This part closes the top of a floor scrubber's front bumper and ties it to the machine. The bumper is a 5 mm steel wall, and its upper edge is 197 mm above the floor. Seen from above, with the middle of its front face as datum, the wall's outside runs across to 290 mm each side, slants to a point 141 mm back and 414 mm out, then runs straight back. Both corners have a 50 mm radius, and the wall keeps its full height to 176 mm back.

Two upright posts hang from the frame. Their outer faces are 285 mm from the centreline, and they reach from 216 to 286 mm back. A head-on knock of 2,000 N lands 128 mm above the floor; a lower shelf takes most of it and leaves 720 N here. Tanks start 304 mm up. On the centreline the steering motor hangs down to 188 mm above the floor, from 71 to 131 mm back and 30 mm to each side. Behind it the front wheel, 250 mm in diameter, swivels about an upright axis 251 mm back. We build 400 a year.

A flat plate is stiffest against a push in its own plane, which is how the knock arrives. So it is one piece of 8 mm S235, cut by laser and welded to the wall's upper edge and the two posts.

Its outer edge follows the wall, including the 50 mm corners, so the weld runs along one continuous line. Behind the front it is a band 38 mm deep. Even without help from the wall, 720 N in the middle of a 580 mm span gives 104 N m, or 54 MPa in that band.

At each side an arm turns inward and widens to 70 mm where it meets the post, the full width of the post. Its narrowest place, before that, is about 29 mm wide, and 360 N at 91 mm gives 29 MPa there. The middle stays open, since the steering motor and the front wheel stand in it, and more metal there would add weight and carry little. Inside corners are rounded by 12 to 20 mm.

CAD program (build123d, mm):

```python
"""Bumper top. x runs rearward from the rear axle, so the wall's front face lies at x = -1216; y = 0 is the centreline and z = 0 the floor."""

import math
from build123d import *

BAY_Y = 295
RAIL_T = 10
RAIL_Y = BAY_Y - RAIL_T
BUMPER_TOP_T = 8
BUMPER_TOP_Z = 205
BUMPER_R = 50
BUMPER_PATH = ((-1216, 290), (-1075, 414))
POST_X = (-1000, -930)


def sin(degrees):
    return math.sin(math.radians(degrees))


def tan(degrees):
    return math.tan(math.radians(degrees))


def level(z):
    return Plane.XY.offset(z)


def both(half):
    """An outline from its half at +y."""
    return [*half, *[(p[0], -p[1], *p[2:]) for p in reversed(half) if p[1]]]


def outline(corners, radius=0):
    """A face through corners (u, v) or (u, v, corner radius)."""
    points, runs = [Vector(c[0], c[1]) for c in corners], []
    for k, corner in enumerate(corners):
        r, p = corner[2] if len(corner) > 2 else radius, points[k]
        back, on = (points[k - 1] - p).normalized(), (points[(k + 1) % len(points)] - p).normalized()
        half = back.get_angle(on) / 2
        runs.append((p + back * (r / tan(half)), p + (back + on).normalized() * (r / sin(half) - r), p + on * (r / tan(half))) if r else (p,))
    edges = []
    for run, after in zip(runs, runs[1:] + runs[:1]):
        if len(run) > 1:
            edges.append(Edge.make_three_point_arc(*run))
        if (after[0] - run[-1]).length > 1e-6:
            edges.append(Edge.make_line(run[-1], after[0]))
    face = Face(Wire(edges))
    return face if face.normal_at().Z > 0 else -face


def slab(plane, corners, depth, radius=0, mode=Mode.ADD):
    """Feature: a sketch on a plane, extruded."""
    extrude(plane * outline(corners, radius), amount=depth, dir=plane.z_dir, mode=mode)


(front, nose), (knee, wide) = BUMPER_PATH
with BuildPart() as top:
    slab(level(BUMPER_TOP_Z - BUMPER_TOP_T), both([(front, nose, BUMPER_R), (knee, wide, BUMPER_R), (-1040, wide), (POST_X[1], 326, 10), (POST_X[1], RAIL_Y), (POST_X[0], RAIL_Y), (POST_X[0] - 30, 372, 12), (knee + 12, 372, 20), (front + 38, nose - 18, 20)]), BUMPER_TOP_T)

result = top.part
```
